Please design the back half of a sealed outdoor fibre box: IP65, sunlight, -40 to +60 °C, 50,000 a year. Datum: middle of the mounting face, z outward, ports toward -y.

- Lid: meets it at z 45 on a 218 x 294 mm outline. Its sponge gasket, 5 wide and 7 high, runs 3.95 mm inside that edge, underside at z 45.2; squeeze it 25 to 40%.
- Hinge: 4 mm pins at x 120, z 40, around y ±105.
- Latches: 3 mm pins at x -104.5, z 18.5, around y ±71, pulling 45 N each.
- Lock: M5 bolt at x -114.5, y 0.
- Drops: sixteen, 2 mm thick, 7.1 mm pitch about x 35.5, undersides at z 39; 100 N each.
- Feeders: 12 mm, at x -80 and -42, z 30; 300 N. Above z 30 a screwed port cap closes their ports round a rubber grommet and meets the gasket.
- Inside: cable clamps and a folding tray are screwed down.
- Mounting: four 5 mm pan-head screws, or 19 mm bands on 150 to 300 mm poles.

The base carries every load and most of the seal, so it is one injection moulding in UV-stabilised PC-ABS with a 2.8 mm wall. The tub's sides lean 5 degrees.

A tongue 2.8 mm wide rises to z 47.9 and presses 2.66 mm into the gasket, 38% of its height. It breaks off at the feeders and the drops, where the port cap and the drops' rubber seal carry it on. Hinge knuckles, latch lugs and the lock's ear all stand outside the tub's wall, so their pins and nut need no seal.

The floor is pierced only by four screw wells, whose rims stand at z 14 to take plugs. Pole bands pass under the floor in 20 mm channels, over 4.4 mm bridges with vee faces for the pole.

Drops leave through slots 2 mm wide at the bottom, behind which a pocket holds their rubber seal. Ribs tie the cable clamps' tall bosses to the port wall, so a pull goes into the wall. These bosses are cored from the back to keep the sections even.

The model, in CadQuery:

```python
"""Base."""

import cadquery as cq
from math import radians, sqrt, tan

WALL, DRAFT, RIB_DRAFT = 2.8, 1, 0.6
PIN_PLAY, PIN_SEAT = 0.3, 0.05  # running and fixed holes, over their pin
BACK, SEAM, RIM_TOP, TOP = 4, 45, 55, 88
FLOOR = BACK + WALL
RIM_X, RIM_Y, RIM_R, FLANGE = 109, 147, 16, 3
RIM = (2 * RIM_X, 2 * RIM_Y, RIM_R)
LIP = 1.7
GROOVE = 4.5
GASKET_H = 7
SQUEEZE = 0.38
TONGUE_W = 2.8
SEAL_LINE, GROOVE_TOP = LIP + GROOVE / 2, RIM_TOP - WALL
GASKET_Z = GROOVE_TOP - GASKET_H
TONGUE_TOP = GASKET_Z + SQUEEZE * GASKET_H
TUB, TUB_DRAFT, TUB_R, TUB_ROOT = (201.4, 284.4, 13), 5, 7.5, 97
FEET = [(x, y) for x in (-61, 61) for y in (-95, 95)]
FOOT_D, FOOT_BORE, FOOT_HOLE, FOOT_TOP = 15, 10.5, 5.5, 14  # plugged wells for 5 mm pan-head wall screws
BAND_Y, BAND_W, BAND_GAP, BRIDGE_T = 65, 20, 1.8, 4.4  # for 19 mm pole bands
SADDLE_X, SADDLE_VEE, BRIDGE_X = 24.5, 13, (19, 27)  # for poles of 150 to 300
SPRUE_X, SPRUE_D = 30, 4.5
HINGE_X = 120
HINGE_Z = 40
HINGE_RIBS, HINGE_PITCH, HINGE_T = 15, 17.5, 3
HINGE_PIN_D = 4
KNUCKLE_R = 5
HINGE_PIN_Y = (HINGE_RIBS - 3) / 2 * HINGE_PITCH
LATCH_Y = (-71, 71)
LINK_PITCH = 14
LINK_T = 2.9
LOW_PIN = (-104.5, 18.5)
PIN_D = 3
LUG_R = 4
LUG_T = 3.3
TAKE_UP = 0.12  # the running holes stand so far off their pins, so that a shut link has no slack
LUG_HOLE = (LOW_PIN[0], LOW_PIN[1] - TAKE_UP)
LOCK_X = -114.5
EAR_R = 9.1
EAR_FOOT = 21
EAR_SEAM = 41
EAR_WALL = 2.2
NUT_D = 6
NUT_BOSS = 10.6
NUT_L = 8
PORT_X, PORT_Z, PORT_SPAN, PORT_W, PORT_FRONT, PORT_FOOT, PORT_R = -61, 30, 38, 65, -151, 20, 6
BLANK_D, BLANK_Y = 14.5, -149.3
CABLE_D = 12
TROUGH_Y = -144.6
TROUGH_W = 7.2
CAP_SCREWS = [(PORT_X, -134), (PORT_X, -118)]
PORTS = [PORT_X - PORT_SPAN / 2, PORT_X + PORT_SPAN / 2]
DROPS, DROP_PITCH, DROP_W, DROP_DEPTH = 16, 7.1, 2, 6
COMB_X, COMB_W, COMB_FRONT, COMB_H = 35.5, 121, -167.5, 10
SEAL, SEAL_Y = (113, 13.6), -148
SEAL_H = 7.5
DROP_Z = SEAM - DROP_DEPTH
BAR_Z = DROP_Z - 3 - WALL
BAR_SCREWS = [(COMB_X + s * 5 * DROP_PITCH, -114.5) for s in (-1, 1)]
LONG_L = 13
PILOT_D = 2.8
BOSS_D = 7
BOSS_CORE = 3.8
STEEL, ANCHOR_Y, ANCHOR_W, HOLE_X, MEMBER_D = 2, -99.5, 19, 5, 2
NECK_Y = (-31, -21)
CLAMP_W = 9
JOGGLE, ANCHOR_Z = (CABLE_D - MEMBER_D) / 2, PORT_Z - MEMBER_D / 2 - STEEL
CLAMP_Y = ANCHOR_Y + sum(NECK_Y) / 2
ANCHOR_SCREWS = [(x + s * HOLE_X, ANCHOR_Y) for x in PORTS for s in (-1, 1)]
TRAY = (184, 180, 35)
TRAY_Z = 30
TRAY_DOWN = 9
TRAY_X = TRAY[0] / 2
TRAY_LOW = TRAY_Z - TRAY_DOWN
PIVOT_Y = -53
REST_Y = 70
BRACKET_X = TRAY_X + 0.1
BRACKET_Z = 16.7
BRACKET_HOLES = [(BRACKET_X - 7, y) for y in (-13, 13)]
BRACKET_SCREWS = [(s * x, PIVOT_Y + y) for s in (1, -1) for x, y in BRACKET_HOLES]
CATCH_X = TRAY_X + 0.2
CATCH_Y = 92
CATCH_SCREWS = [(CATCH_X - 7, CATCH_Y + y) for y in (-5, 5)]
HOOK_T = 2
HOOK_Z = 15.5
KEY_T = 2
HOOKS = [(-88, 25, 0), (88, 25, 180), (-18, 128, -90), (18, -85, 90)]
MIDDLE = [(0, 0)]


def row(count, pitch, middle=0):
    return [middle + (i - (count - 1) / 2) * pitch for i in range(count)]


def pair(x, y):
    return [(-x, y), (x, y)]


LUG_YS = [s * y for s in (-1, 1) for y in (LINK_PITCH - LINK_T - 0.2, 2 * LINK_PITCH + LINK_T + 0.2)]
DROP_XS = row(DROPS, DROP_PITCH, COMB_X)
BAND_PLACES = [(0, -BAND_Y), (0, BAND_Y)]
TALL_BOSSES = [(CAP_SCREWS, PORT_Z), (ANCHOR_SCREWS, ANCHOR_Z), (BAR_SCREWS, BAR_Z)]
LOW_BOSSES = [([hook[:2] for hook in HOOKS] + CATCH_SCREWS, HOOK_Z), (BRACKET_SCREWS, BRACKET_Z)]


def inset(size, by):
    if not isinstance(size, tuple):
        return size - 2 * by
    return (size[0] - 2 * by, size[1] - 2 * by, *(r - by for r in size[2:]))


def copies(feature, places):
    """The feature at each (x, y)."""
    shape = feature.val()
    return cq.Workplane("XY").pushPoints(places).eachpoint(lambda loc: shape.moved(loc))


def block(size, places, z0, z1, draft=DRAFT):
    """Drafted features that narrow from z0 to z1. size: a diameter, (width, length) or (width, length, corner radius)."""
    if draft < 0:
        size, z0, z1, draft = inset(size, abs(z1 - z0) * tan(radians(draft))), z1, z0, -draft
    if not isinstance(size, tuple):
        profile = cq.Sketch().circle(size / 2)
    elif len(size) == 2:
        profile = cq.Sketch().rect(*size)
    else:
        profile = cq.Sketch().rect(*size[:2]).vertices().fillet(size[2])
    plane = cq.Plane((0, 0, z0), (1, 0, 0), (0, 0, 1 if z1 > z0 else -1))
    feature = cq.Workplane(plane).placeSketch(profile).extrude(abs(z1 - z0), taper=draft)
    return copies(feature, places)


def fins(outline, thick, z, ys):
    """Drafted plates of an XZ outline at each y, thickest at height z, which is the outline's top or above it."""
    plate = block((4 * RIM_X, thick), MIDDLE, z, z - TOP / 2, RIB_DRAFT)
    fin = outline.extrude(2 * thick).translate((0, thick, 0)).intersect(plate)
    return copies(fin, [(0, y) for y in ys])


def bore_y(d, places, y0, y1):
    """Round bores along Y at each (x, z)."""
    return cq.Workplane("XZ", origin=(0, y0, 0)).pushPoints(places).circle(d / 2).extrude(y0 - y1)


def ear(radius, z0, z1, draft, root):
    """The D-shaped section of the lock's ears, from its root at the wall."""
    shape = block((60, 2 * radius, radius - 0.2), [(LOCK_X - radius + 30, 0)], z0, z1, draft)
    return shape.intersect(block((80, 40), [(root - 40, 0)], z0, z1, draft))


def tongue():
    outer, inner = inset(RIM, SEAL_LINE - TONGUE_W / 2), inset(RIM, SEAL_LINE + TONGUE_W / 2)
    return block(outer, MIDDLE, SEAM, TONGUE_TOP, 2).cut(block(inner, MIDDLE, SEAM, TONGUE_TOP, -2))


def port_housing():
    housing = block((PORT_W, 13), [(PORT_X, PORT_FRONT + 6.5)], SEAM, PORT_FOOT)
    housing = housing.faces("<Z").edges("|Y").fillet(PORT_R)
    return housing.faces("<Y").edges("not >Z").fillet(1.2)


def cap_room():
    """What the port cap takes of the housing: its front plate, and all between the cheeks."""
    front = TROUGH_Y - TROUGH_W / 2 - 0.1
    room = block((PORT_W + 2, 6), [(PORT_X, front - 3)], PORT_Z, TONGUE_TOP, -DRAFT)
    return room.union(block((PORT_W - 2 * WALL, 14), [(PORT_X, front + 5)], PORT_Z, TONGUE_TOP, -DRAFT))


def port_bores():
    """The recesses of the knock-out blanks, and the cable's way in behind the grommet."""
    places = [(x, PORT_Z) for x in PORTS]
    upper, lower = [block((PORT_W, 6), [(PORT_X, BLANK_Y - 3)], PORT_Z, end) for end in (SEAM, PORT_FOOT)]
    bores = upper.union(lower).intersect(bore_y(BLANK_D, places, PORT_FRONT - 1, TROUGH_Y))
    return bores.union(bore_y(CABLE_D + 0.6, places, TROUGH_Y, TROUGH_Y + 9))


def band_slot():
    """Over a bridge, round its outer edge and out to the side. The band bears just over the pole, so the bridge is only squeezed."""
    (inner, outer), high = BRIDGE_X, BRIDGE_T + BAND_GAP
    length = RIM_X - inner
    spread = 2 * length * tan(radians(RIB_DRAFT))
    slot = (
        cq.Workplane("YZ", origin=(inner - 1, 0, high / 2))
        .rect(BAND_W, high)
        .workplane(offset=length)
        .rect(BAND_W + spread, high + spread)
        .loft()
    )
    bridge = (
        cq.Workplane("XZ", origin=(0, BAND_W, 0))
        .polyline([(0, -1), (outer, -1), (outer, BRIDGE_T - 0.1), (0, BRIDGE_T + 0.2)])
        .close()
        .extrude(2 * BAND_W)
        .faces(">X")
        .edges(">Z")
        .fillet(BRIDGE_T - 1)
    )
    return slot.cut(bridge)


def base_body():
    """The outside of the base."""
    body = block(TUB, MIDDLE, SEAM, BACK, TUB_DRAFT).faces("<Z").edges().fillet(TUB_R)
    body = body.union(block(RIM, MIDDLE, SEAM, SEAM - FLANGE)).union(port_housing())

    comb = block((COMB_W, 32, 4), [(COMB_X, COMB_FRONT + 16)], SEAM, SEAM - COMB_H)
    comb = comb.faces("<Z").edges().fillet(3)
    teeth = [(x, COMB_FRONT + 6.4) for x in row(DROPS + 1, DROP_PITCH, COMB_X)]
    comb = comb.cut(block((2.2, 7.6), teeth, SEAM - COMB_H, SEAM - WALL))  # cored from below
    body = body.union(comb)

    lock = ear(EAR_R, SEAM, EAR_FOOT, 1.5, 1 - TUB_ROOT)
    # Hollow round the boss of the nut
    lock = lock.cut(ear(EAR_R - EAR_WALL, EAR_FOOT, EAR_SEAM - WALL, RIB_DRAFT, -TUB[0] / 2))
    lock = lock.cut(block((5.5, 12), [(-TUB[0] / 2 - 3.3, 0)], EAR_SEAM - WALL, SEAM - FLANGE))
    lock = lock.union(block(NUT_BOSS, [(LOCK_X, 0)], EAR_SEAM - WALL, EAR_SEAM - NUT_L - 2))
    body = body.union(lock)

    # Latch lugs; the spur underneath stops the opened link
    x, z = LOW_PIN
    lug = (
        cq.Workplane("XZ")
        .moveTo(x - LUG_R, z)
        .threePointArc((x - LUG_R / sqrt(2), z - LUG_R / sqrt(2)), (x, z - LUG_R))
        .lineTo(x + 0.1, z - 2 * LUG_R)
        .lineTo(1 - TUB_ROOT, z - 2 * LUG_R)
        .lineTo(-TUB_ROOT, SEAM - 1)
        .lineTo(0.15 - RIM_X, SEAM - 1)
        .close()
    )
    body = body.union(fins(lug, LUG_T, SEAM, [y0 + y for y0 in LATCH_Y for y in LUG_YS]))

    # Hinge knuckles, between the lid's three ribs at each end
    corners = [(TUB_ROOT, SEAM), (TUB_ROOT, SEAM - 25), (HINGE_X + KNUCKLE_R, HINGE_Z - 4), (HINGE_X + KNUCKLE_R + 0.2, SEAM)]
    profile = cq.Sketch().polygon(corners + corners[:1]).vertices(">>X[-2]").fillet(KNUCKLE_R)
    knuckle = cq.Workplane("XZ").placeSketch(profile)
    beside = [s * y for s in (-1, 1) for y in (HINGE_T + PIN_PLAY, HINGE_PITCH - HINGE_T - PIN_PLAY)]
    body = body.union(fins(knuckle, HINGE_T, SEAM, [s * HINGE_PIN_Y + y for s in (-1, 1) for y in beside]))

    # On the back: feet, two vee saddles for a pole with a channel for each band, the sprue's stub
    body = body.union(block(FOOT_D, FEET, BACK, 0))
    inner, outer = BRIDGE_X[0] - 2, BRIDGE_X[1] + 2
    saddle = (
        cq.Workplane("XZ")
        .polyline([(inner - 0.1, BACK), (inner, (SADDLE_X - inner) * tan(radians(SADDLE_VEE))), (SADDLE_X, 0), (outer, 0), (outer + 0.2, BACK)])
        .close()
    )
    saddles = fins(saddle, BAND_W + 2 * WALL, BACK, (-BAND_Y, BAND_Y))
    body = body.union(saddles).union(saddles.mirror("YZ"))
    body = body.cut(block((2 * BRIDGE_X[0], BAND_W - 0.2), BAND_PLACES, 0, BRIDGE_T + BAND_GAP - 0.2))
    body = body.union(block(SPRUE_D, [(SPRUE_X, 0)], BACK, 0, 2))
    for places, top in TALL_BOSSES:
        body = body.cut(block(BOSS_CORE, places, BACK, top - LONG_L - WALL))
    return body


def base_fittings():
    """Ribs under port cap, anchors and drop clamp, screw bosses, keys for the hooks, the tray's rests, the feet's wells, pads over the bands."""
    fittings = block((BOSS_D - 0.5, BOSS_D), [(PORT_X, CAP_SCREWS[0][1] - BOSS_D / 2)], PORT_Z, FLOOR, -RIB_DRAFT)  # joins the cap's front boss to the wall
    for places, top in ((CAP_SCREWS[1:], PORT_Z), (ANCHOR_SCREWS, ANCHOR_Z - JOGGLE), (BAR_SCREWS, BAR_Z)):
        ribs = [(x, (y - RIM_Y) / 2) for x, y in places]
        fittings = fittings.union(block((2, RIM_Y + places[0][1]), ribs, FLOOR, top, RIB_DRAFT))
    fittings = fittings.cut(block((ANCHOR_W, CLAMP_W + 2), [(x, CLAMP_Y) for x in PORTS], ANCHOR_Z, ANCHOR_Z - JOGGLE - 3))
    for places, top in TALL_BOSSES:
        fittings = (
            fittings.union(block(BOSS_D, places, top, FLOOR, -RIB_DRAFT))
            .cut(block(BOSS_CORE, places, BACK, top - LONG_L - WALL))
            .cut(block(PILOT_D, places, top, top - LONG_L, 0))
        )
    for places, top in LOW_BOSSES:
        fittings = fittings.union(block(BOSS_D, places, top, FLOOR, -RIB_DRAFT)).cut(block(PILOT_D, places, top, FLOOR, 0))
    key = block((6, KEY_T), [(-6.2, 0)], FLOOR, HOOK_Z + HOOK_T - 0.2, RIB_DRAFT)
    for x, y, turn in HOOKS:
        fittings = fittings.union(key.rotate((0, 0, 0), (0, 0, 1), turn).translate((x, y, 0)))
    return (
        fittings.union(block((12, 2), pair(TRAY_X + 1, REST_Y), FLOOR, TRAY_LOW, RIB_DRAFT))
        .union(block(FOOT_D, FEET, FLOOR, FOOT_TOP))
        .union(block((2 * RIM_X, BAND_W + 5), BAND_PLACES, FLOOR, BRIDGE_T + BAND_GAP + 3))
    )


base = base_body().union(tongue())

room = block(inset(TUB, WALL), MIDDLE, SEAM, FLOOR, TUB_DRAFT).faces("<Z").edges().fillet(TUB_R - WALL)
room = (
    room.cut(base_fittings())
    .union(block(FOOT_BORE, FEET, FOOT_TOP, WALL, RIB_DRAFT))
    .union(block(FOOT_HOLE, FEET, WALL, 0))
)
base = base.cut(room)

# for the grommet
trough = block((PORT_W - 2 * WALL, TROUGH_W), [(PORT_X, TROUGH_Y)], PORT_Z, PORT_FOOT + WALL)
trough = trough.faces("<Z").edges("|Y").fillet(PORT_R - WALL)
base = base.cut(trough.union(cap_room()).union(port_bores()))

# drop exits
base = base.cut(block(SEAL, [(COMB_X, SEAL_Y)], SEAM - SEAL_H, TONGUE_TOP, -DRAFT))
base = base.cut(block((DROP_W, 34), [(x, COMB_FRONT + 15) for x in DROP_XS], DROP_Z, SEAM, -DRAFT))

# top of the lock's ear; holes for the nut, pins and pole bands
base = base.cut(block((20, 24), [(-RIM_X - 10, 0)], EAR_SEAM, SEAM, -DRAFT))
base = base.cut(block(NUT_D, [(LOCK_X, 0)], EAR_SEAM, EAR_FOOT, 0))
base = base.cut(bore_y(HINGE_PIN_D + PIN_SEAT, [(HINGE_X, HINGE_Z)], -RIM_Y, RIM_Y))
base = base.cut(bore_y(PIN_D + PIN_PLAY, [LUG_HOLE], -RIM_Y, RIM_Y))
slots = copies(band_slot(), BAND_PLACES)
base = base.cut(slots).cut(slots.mirror("YZ"))

result = base
```
